Eight 40 mm fans stand in a row across a server's floor, 47 mm apart, and must drop in from above and stay in line. This part stands at their inlet end and also stiffens the floor, a 1 mm steel sheet that spans 430 mm and brings it a load of about 30 N; sag must stay under 1 mm. Taking the floor's top and each fan's centre line as datum, the fan frames are 46.8 mm wide and 40 mm high, with keys that project 3.5 mm and reach 18.6 mm to each side. Between frame and part there is 1.4 mm for soft pads, 8 x 30 mm, between neighbouring fans and at both ends of the row. The lid is 40.8 mm above the floor. Air must pass freely. 3,000 are needed a year.

The two jobs call for a comb on a stiff foot. I laser cut it from 1 mm galvanised steel, since it has no formed features, and bend it on the brake; the foot is spot welded to the floor.

Nine posts, 9 mm wide, stand between and beside the fans and take the 8 mm pads. The 38 mm gaps between them guide the keys with 0.4 mm at each side. The posts end 39 mm above the floor, clear of the lid, and their top corners are rounded to 3 mm.

The foot is 18 mm deep and turns up into a lip 11 mm high. The gaps run 4 mm into the foot, so at that edge only the posts are bent. The remaining angle has about 260 mm⁴, against 1.5 mm⁴ for the same strip of floor. Over the full span it would sag 5 x 30 x 430³ / (384 x 206,000 x 260) = 0.6 mm under 30 N. But the part is 385 mm long, so at each end 22.5 mm of bare floor carries half the load. Even if only the 18 mm strip does so, this adds 15 x 22.5³ / (3 x 206,000 x 1.5) = 0.2 mm. That makes 0.8 mm, under the 1 mm allowed.

The model, in CadQuery:

```python
"""Fan wall. z = 0 is the floor's underside, so the floor's top is at z = 1; the fans stand on the -y side."""

import cadquery as cq

T = 1
H = 42.8
FAN = 40
FAN_PITCH = 47
FAN_XS = [FAN_PITCH * (i - 3.5) for i in range(8)]
POST_W = 9
FOOT_W = 18
FOOT_LIP = 12
POST_XS = [FAN_PITCH * (i - 4) for i in range(9)]

half, gap = POST_XS[-1] + POST_W / 2, FAN_PITCH - POST_W

# Bent sheet, with an inside radius of one thickness
wall = (
    cq.Workplane("YZ", origin=(-half, 0, 0))
    .moveTo(0, FAN)
    .lineTo(0, 3 * T)
    .tangentArcPoint((2 * T, T), relative=False)
    .lineTo(FOOT_W - 2 * T, T)
    .tangentArcPoint((FOOT_W, 3 * T), relative=False)
    .lineTo(FOOT_W, FOOT_LIP)
    .lineTo(FOOT_W - T, FOOT_LIP)
    .lineTo(FOOT_W - T, 3 * T)
    .tangentArcPoint((FOOT_W - 2 * T, 2 * T), relative=False)
    .lineTo(2 * T, 2 * T)
    .tangentArcPoint((T, 3 * T), relative=False)
    .lineTo(T, FAN)
    .close()
    .extrude(2 * half)
)

openings = (
    cq.Workplane("XZ", origin=(0, 4, 0))
    .pushPoints([(x, H / 2) for x in FAN_XS])
    .rect(gap, H)
    .extrude(4)
)

result = wall.cut(openings).edges("|Y and >Z").fillet(3)
```
